A plate in front of an airboat's propeller steadies the shaft tube. A strut on each side ties it down to the deck rails; this is the starboard one.

Coordinates from the centre of the propeller guard's front hoop: x to port, y aft, z up.

- Upper end: the plate's front face, at y = -16. Two 4 mm rivets at (x, z) = (-38, -12) and (-58.5, -52).
- Lower end: the inboard face of an upright rail leg, at x = -198. One M5 screw at y = -32, z = -284.
- Load: 50 N up or down at the plate, shared by the two struts.
- The strut stands in the propeller's inflow, in spray.
- The maker's tumbler takes pieces up to 300 mm.
- Quantity: five a year.

The two seats are at right angles: the plate faces forward and the rail faces inboard. A single strip with one 90 degree fold at its foot meets both. I cut it by laser from 2 mm aluminium 5052, 24 mm wide with round ends, and fold a 22 x 22 mm tab forward to lie on the rail.

The strip slopes at 63 degrees, so each strut carries 50 / (2 x sin 63°) = 28 N along its length. With pinned ends over 302 mm it buckles at π² x 70,000 x 16 / 302² = 121 N, four times the load.

Two rivets 45 mm apart along the strip stop it turning on the plate. At about 326 mm it is too long to tumble, so the long edges are broken on the mill and the short ones filed.

The part in build123d (millimetres):

```python
"""Starboard strut."""

import math
from build123d import *

HIGH = (Align.CENTER, Align.CENTER, Align.MAX)
FORE = (0, -1, 0)
SIDES = (1, -1)
THIN, THICK = 2, 3  # the two aluminium sheets
CLEAR = {3: 3.4, 4: 4.5, 5: 5.5, 6: 6.6}  # clearance holes
RIVET_HOLE = 4.1


def sin(degrees):
    return math.sin(math.radians(degrees))


def cos(degrees):
    return math.cos(math.radians(degrees))


def aim(at, way):
    """A fastener's place: its head bears at this point and faces that way."""
    return Plane(origin=at, z_dir=way).location


def drill(places, d, depth, piece=Location()):
    """Holes at the fasteners' places; piece is where the drilled piece stands among them."""
    with Locations(*[piece.inverse() * place * Pos(0, 0, 0.5) for place in places]):
        Cylinder(d / 2, depth + 0.5, align=HIGH, mode=Mode.SUBTRACT)


def flange(start, end, up, t, *legs):
    """An edge flange on a sheet of thickness t. start to end is the edge on the underside, with the sheet on its left.
    Each leg is (bend toward up, straight length) or (bend, length, inside radius); the usual radius is t."""
    start, edge = Vector(start), Vector(end) - Vector(start)
    plane = Plane(origin=start, x_dir=edge.cross(Vector(up)), z_dir=-edge)
    with BuildSketch(plane) as section:
        with BuildLine():
            tips = []
            for height in (0, t):
                at, heading = Vector(0, height), 0
                for bend, length, *inside in legs:
                    radius = (inside[0] if inside else t) + (t - height if bend > 0 else height)
                    JernArc(at, (cos(heading), sin(heading)), radius, bend)
                    heading += bend
                    centre = at + Vector(-sin(heading - bend), cos(heading - bend)) * math.copysign(radius, bend)
                    at = centre - Vector(-sin(heading), cos(heading)) * math.copysign(radius, bend)
                    if length:
                        Line(at, at := at + Vector(cos(heading), sin(heading)) * length)
                tips.append(at)
            Line((0, 0), (0, t))
            Line(*tips)
        make_face()
    extrude(section.sketch, amount=edge.length, dir=edge.normalized())


KEEL = 42  # the hull floats this far over the mud when the ground wheel just touches it
HULL_TOP = KEEL + 104
PLATE_T = 6
DECK = HULL_TOP + PLATE_T
SLEEPER_T = 6
BASE = DECK + SLEEPER_T
RAIL_X = 198
RAIL_HOLE_Z = BASE + 15
CAGE_Y = 1310
CAGE_Z = 457
HOOP_W = 20
CAGE = Pos(0, CAGE_Y, CAGE_Z)
BAR_BACK = -HOOP_W / 2 - THIN
STEADY_Y = BAR_BACK - THIN
STRUT_TOP, STRUT_W, STRUT_TAB = (38, -12), 24, 22
STRUT_END = (RAIL_X - 22, RAIL_HOLE_Z - CAGE_Z + 3)
STRUT_SLOPE = math.degrees(math.atan2(STRUT_END[1] - STRUT_TOP[1], STRUT_END[0] - STRUT_TOP[0]))
STRUT_RIVETS = [aim((s * (STRUT_TOP[0] + d * cos(STRUT_SLOPE)), STEADY_Y - 2 * THIN, STRUT_TOP[1] + d * sin(STRUT_SLOPE)), FORE) for s in SIDES for d in (0, 45)]
STRUT_SCREWS = [aim((s * (RAIL_X + THICK), CAGE_Y + STEADY_Y - 3 * THIN - 12, RAIL_HOLE_Z), (s, 0, 0)) for s in SIDES]


def make_port_strut():
    back, heel = STEADY_Y - THIN, RAIL_X - 2 * THIN
    low, high = (RAIL_HOLE_Z - CAGE_Z + s * STRUT_TAB / 2 for s in (-1, 1))
    with BuildPart() as strut:
        with BuildSketch(Plane.XZ.offset(-back)):
            with Locations(((STRUT_TOP[0] + STRUT_END[0]) / 2, (STRUT_TOP[1] + STRUT_END[1]) / 2)):
                SlotCenterToCenter(math.dist(STRUT_TOP, STRUT_END), STRUT_W, rotation=STRUT_SLOPE)
            with Locations((STRUT_END[0], low)):
                Rectangle(heel - STRUT_END[0], STRUT_TAB, align=Align.MIN)
        extrude(amount=THIN)
        flange((heel, back, low), (heel, back, high), FORE, THIN, (90, 22))
        drill(STRUT_RIVETS, RIVET_HOLE, 3)
        drill(STRUT_SCREWS, CLEAR[5], 6, CAGE)
    return strut.part


with BuildPart() as strut:
    add(make_port_strut())
    mirror(about=Plane.YZ, mode=Mode.REPLACE)

result = strut.part
```
